At the fan end of an aluminium motor frame, a part is needed that supports the shaft's floating bearing and holds the fan cowl. Measured outward from the frame's end face, the 6201 bearing (32 mm outside) lies from 2 to 12 mm and a wave washer fills the next 1.5 mm, pressing with 50 to 70 N. The shaft beyond is 11.8 mm thick and grows about 0.1 mm less than the frame as both warm. The coil ends of the motor winding reach 8 mm out past the frame's face, between 22 and 34 mm from the shaft's axis. The frame has a bore of 80 H7 and M5 threads on 46 mm radius at 30°, 150° and 270°. The cowl is a cup of 102.4 mm inside diameter with radial M4 screw holes 8 mm out, at 90°, 210° and 330°. The side load on the bearing is about 31 N. Yearly need: 3,000.

The bearing must be centred but free to slide, so its seat is a 32 H6 bore that ends 13.5 mm from the frame's face. This leaves 1.5 mm behind the bearing for the washer, which pushes against the 2.5 mm web. The shaft passes through a 13 mm hole.

I die cast it in A380 and turn the seat together with the 79.99 mm spigot, from the same side, so the bearing lines up with the frame.

Three lugs with clearance holes take the frame screws. Three more stand between them for the cowl. These are turned to 102.3 mm outside, so the cowl slides over them with 0.1 mm of play and is centred round the fan. Each has a radial M4 thread 8.5 mm deep. The lugs stand about 10 mm out from the wall of the casting, so the thread gets its depth without thickening the whole rim.

CAD program (build123d, mm):

```python
"""Rear shield."""

from build123d import *

G18 = 9.73
PITCH = {4: 0.7, 5: 0.8, 6: 1, G18: 0.907}
POST_THREAD = 8.5
FRAME_L = 98
FRAME_BORE = 80
LUG_R = 46
LUG_START = 30
LUG_W = 10
LUG_T = 6
REAR_DEPTH = 16
SPIGOT_D = FRAME_BORE - 0.01
SPIGOT_L = 3
HUB_FACE = 2.3
REAR_LIP_D = 13
BEARING_OD = 32
BEARING_W = 10
BEARING_AT = 2
WAVE_GAP = 1.5
FRONT_SEAT = BEARING_AT + BEARING_W
REAR_SEAT = FRONT_SEAT + WAVE_GAP
MOUNT_START = 90
COWL_D = 104
COWL_T = 0.8
COWL_SCREW_X = 106
COWL_SEAT_D = COWL_D - 2 * COWL_T - 0.1


def profile(points, plane=Plane.XZ):
    """A closed sketch through the points; a third number rounds that corner."""
    with BuildSketch(plane) as sketch:
        with BuildLine():
            Polyline([p[:2] for p in points], close=True)
        make_face()
        for u, v, radius in (p for p in points if len(p) == 3):
            fillet(sketch.vertices().sort_by_distance((u, v, 0))[0], radius)
    return sketch.sketch


def rim(part, d, z):
    """The circular edges of diameter d at height z."""
    return [e for e in part.edges().filter_by(GeomType.CIRCLE) if abs(2 * e.radius - d) < 0.005 and abs(e.arc_center.Z - z) < 0.005]


def tapped(d, depth):
    """A blind thread, drilled three pitches deeper."""
    Hole(d / 2, depth)
    Hole((d - PITCH[d]) / 2, depth + 3 * PITCH[d])


def shield_casting(depth, seat, lip, stock):
    """A cup with a spigot, a bearing hub and three lugs. Faces with stock take draft."""
    with BuildPart() as part:
        revolve(profile([(lip / 2 + 0.2, depth), (40.5, depth), (40.8, LUG_T, 0.8), (44.3, LUG_T, 1), (44.5, -stock),
                         (SPIGOT_D / 2 + 1.4 * stock, -stock), (SPIGOT_D / 2 + stock, -SPIGOT_L), (38, -SPIGOT_L), (37.3, FRONT_SEAT, 1.5),
                         (20.2, FRONT_SEAT, 1.5), (19.5, HUB_FACE - stock), (BEARING_OD / 2 - 0.6 * stock, HUB_FACE - stock),
                         (BEARING_OD / 2 - 1.6 * stock, seat - stock), (lip / 2, seat - stock)]), Axis.Z)
        with BuildSketch(Plane.XY.offset(-stock)):
            with PolarLocations(LUG_R - 1, 3, LUG_START):
                SlotCenterToCenter(2, LUG_W)
        extrude(amount=LUG_T + stock, taper=2)
    return part.part


def rear_shield_casting(stock=0):
    with BuildPart() as part:
        add(shield_casting(REAR_DEPTH, REAR_SEAT, REAR_LIP_D, stock))
        with BuildSketch(Plane.XY.offset(-stock)):  # lugs that carry the cowl
            with PolarLocations(46, 3, MOUNT_START):
                RectangleRounded(13, 8, 1)
        extrude(amount=FRONT_SEAT + stock, taper=1.5)
    return part.part


def radial(r, z):
    """The places of the three cowl screws, z pointing outward."""
    return [Rot(0, 0, MOUNT_START + 120 * k) * Location((r, 0, z), (0, 90, 0)) for k in range(3)]


with BuildPart() as part:
    add(rear_shield_casting())
    Cylinder(COWL_SEAT_D / 2, 3 * REAR_DEPTH, mode=Mode.INTERSECT)
    chamfer(rim(part, SPIGOT_D, -SPIGOT_L) + rim(part, BEARING_OD, HUB_FACE), 0.5)
    with PolarLocations(LUG_R, 3, LUG_START):
        Hole(5.5 / 2)
    with Locations(radial(COWL_SEAT_D / 2, COWL_SCREW_X - FRAME_L)):
        tapped(4, POST_THREAD)

result = part.part
```
